A carriage slides on one round shaft and must not roll about it. This plate bears on a second, parallel shaft from below, while a sprung pad presses on the same shaft from above.

- Seat on the carriage: a flat face looking down, 4 mm wide across the shafts and 12.5 long, with two M1.6 threads 4 mm apart along the shaft. The threads' line is 1.8 mm from the seat's outer edge.
- Second shaft: hardened, 5 mm in diameter, its axis 4.8 mm outward from that line. Its underside is level with the seat.
- Load at the shaft: 0.9 N, steady, sliding 20 mm at up to 1 mm/s, with a little oil.
- Any give shows in a measurement: keep it under 0.5 µm.
- Room: 9 mm outward from the threads' line, 2.2 mm inward, where the carriage steps down, and 4 mm below the seat including screw heads.
- 2,000 a year.

Because the shaft's underside is level with the seat, a flat plate does the job with no bend or step. I laser cut it from 304 stainless sheet, which needs no tool, and tumble it so that no burr rubs the shaft.

It is 1 mm thick and 8 mm wide. The shaft pushes it down, away from the seat, so the lever counts from the screws' line and not from the seat's edge. It is 4.8 mm, and 0.9 N bends the plate at the shaft by 0.9 x 4.8³ / (3 x 193,000 x 0.67) = 0.00026 mm, about half the limit. With 1.6 mm screw heads it takes 2.6 mm of the height.

The plate is 9 mm long. It runs 2 mm past the screws on the inner side and 2.2 mm past the shaft's axis on the outer, so the line of contact stays clear of the outer edge. Its two ends lie on the cut sides, so these must be free of burrs. The two holes are 1.9 mm, loose enough for M1.6. Corners are rounded to 0.5 mm.

CAD program (OpenSCAD, mm):

```openscad
// Support plate.

$fn = 96;

LEAF_W = 8;
LEAF_HOLES = [-2, 2];
LEAF_HOLE = 1.9;
CLAMP_L = 4;
CLAMP_T = 1;
CORNER_R = 0.5;
SUPPORT_L = 9;

length = SUPPORT_L;
thickness = CLAMP_T;
rows = [0];
eps = 0.01;

module holes(d, depth, places) {
    for (place = places)
        translate([place[0], place[1], -eps])
            cylinder(d = d, h = depth + 2 * eps);
}

difference() {
    linear_extrude(thickness)
        translate([(length - CLAMP_L) / 2, 0])
            offset(r = CORNER_R)
                square([length - 2 * CORNER_R, LEAF_W - 2 * CORNER_R], center = true);
    holes(LEAF_HOLE, thickness, [for (x = rows, y = LEAF_HOLES) [x, y]]);
}
```
